Inside a slim gripper, a circuit board has to stand upright beside the motor, held from the motor's rear end. Datum: motor axis and rear face, z outward from the motor.

- Motor: 22 mm across, 48 long, with a 1 mm chamfer round its rear edge. Rear face with a 9.5 mm pilot, 1.5 high, and M2 threads at (7.5, 0), (0, ±7.5) and (-7.5, 0).
- The first three threads also take the screws of a second board, on 3 mm spacers above this part. The fourth is free to hold this part alone, and nothing may stand up there.
- Upright board: 24 x 32 mm, middle at z -31, back at x 14.0 behind a 0.3 mm insulating pad that carries its heat. M2 screws at y -8.5, z -25 and y 8.5, z -43.5.
- A plug at y -5 and motor leads at y 9.3 must pass the bend.
- Housing walls at y ±12.5.

1,500 a year.

Heat has to leave the board through its back, and the shape is flat with one corner. That suits 2 mm aluminium sheet, 5052-H32, laser cut and bent once.

The seat lies on the motor's rear face with a 9.7 mm hole over the pilot. Three 2.2 mm holes pass the other board's screws. The fourth is countersunk, so its screw lies flush and holds the bracket until those screws are in.

The bend has a 2 mm inside radius and is only 6.4 mm wide, from y 1.8 to 8.2: the plug passes on one side, the leads on the other.

The leg stands 0.7 mm off the motor and backs the board with 23 x 32 mm. Its two holes are tapped M2 straight into the sheet. They lie 8.5 mm off the middle, where the round motor falls away and leaves room for the screw tips.

The model, in CadQuery:

```python
"""Board bracket. Lies on the motor's rear face, round its pilot; its leg hangs beside the motor and carries the drive board."""

import cadquery as cq

GUIDE_Z = 4
GUIDE_H = 17.5
BODY_Z = GUIDE_Z + GUIDE_H
CLEAR = {2: 2.2, 2.5: 2.7, 3: 3.4}
BULKHEAD = 5  # the wall that carries the gear motor
MOTOR_Z = BODY_Z + BULKHEAD
MOTOR_TOP = 48
REAR_SCREWS = [(0, 7.5), (7.5, 0), (0, -7.5)]
BRACKET_SCREW, BRACKET_SINK_D = (-7.5, 0), 4.5  # holds the bracket until the board's screws do
REAR_PILOT_D = 9.5
REAR_Z = MOTOR_Z + MOTOR_TOP
BRACKET_T, BRACKET_R, BRACKET_X, BRACKET_HOLE_D = 2, 2, 11.7, REAR_PILOT_D + 0.2
BRACKET_NECK_Y, BRACKET_NECK_W = 1.8, 6.4  # the bend stands between the link's plug and the motor's leads
DRIVE_H = 32
DRIVE_Z = MOTOR_Z + 1 + DRIVE_H / 2
DRIVE_SCREWS = [(-8.5, 6), (8.5, -12.5)]  # across and up from the board's middle
BRACKET_SEAT_R, BRACKET_SHOULDER, BRACKET_LEG_W = 11.7, BRACKET_X - BRACKET_R, 23

middle = DRIVE_Z - REAR_Z

seat = (
    cq.Workplane("XY")
    .moveTo(BRACKET_SHOULDER, BRACKET_SEAT_R)
    .lineTo(0, BRACKET_SEAT_R)
    .threePointArc((-BRACKET_SEAT_R, 0), (0, -BRACKET_SEAT_R))
    .lineTo(BRACKET_SHOULDER, -BRACKET_SEAT_R)
    .close()
    .moveTo(0, 0)
    .circle(BRACKET_HOLE_D / 2)
    .pushPoints(REAR_SCREWS)
    .circle(CLEAR[2] / 2)
    .extrude(BRACKET_T)
    .faces(">Z")
    .workplane(origin=(0, 0, BRACKET_T))
    .pushPoints([BRACKET_SCREW])
    .cskHole(CLEAR[2], BRACKET_SINK_D, 90)
)

bend = (
    cq.Workplane("YZ", origin=(BRACKET_SHOULDER, 0, 0))
    .moveTo(BRACKET_NECK_Y, 0)
    .rect(BRACKET_NECK_W, BRACKET_T, centered=False)
    .revolve(90, (0, -BRACKET_R), (1, -BRACKET_R))
)

neck = (
    cq.Workplane("YZ", origin=(BRACKET_X, 0, 0))
    .moveTo(BRACKET_NECK_Y, middle)
    .rect(BRACKET_NECK_W, -BRACKET_R - middle, centered=False)
    .extrude(BRACKET_T)
)

leg = (
    cq.Workplane("YZ", origin=(BRACKET_X, 0, middle))
    .rect(BRACKET_LEG_W, DRIVE_H)
    .extrude(BRACKET_T)
    .edges("|X")
    .fillet(BRACKET_R)
    .pushPoints(DRIVE_SCREWS)
    .circle(2 / 2)
    .cutThruAll()
)

result = seat.union(bend).union(neck.union(leg))
```
